Dirty water and air leave the squeegee of a floor scrubber upward, through a 27 mm hole in its 8 mm stainless top plate, into a flexible hose of 32 mm bore. Design the connection between the two, 1,000 a year: it stands upright and centred on the hole, the hose's cuff begins 8 mm above the plate and is 54 mm long, and below the cuff a fork 6 mm thick passes round it with an opening 48 mm wide. The passage may nowhere be under 25 mm, suction is 0.12 bar, and the 0.2 kg hose sways as the squeegee swings 10° each way.

This can be a plain length of tube. Tube of 33.7 mm outside stretches the 32 mm hose by 1.7 mm, so the hose grips and seals by itself. With a 2 mm wall the bore is 29.7 mm. That is wider than the 27 mm hole below, so no ledge faces the flow and the 25 mm limit holds.

The length is 42 mm. The lowest 8 mm stay bare for the fork, which has 7 mm of room all round, and 34 mm go into the hose.

Stainless 304 matches the plate, so the two weld together, and it stands the dirty water. Suction and the hose's weight are small loads for a 2 mm wall. Both ends are sawn square, with no bead or thread to machine.

The model, in CadQuery:

```python
"""Suction stub."""

import cadquery as cq

STUB_HEIGHT = 42
STUB_WALL = 2
SPIGOT = 33.7

result = (
    cq.Workplane("XY")
    .circle(SPIGOT / 2)
    .circle(SPIGOT / 2 - STUB_WALL)
    .extrude(STUB_HEIGHT)
)
```
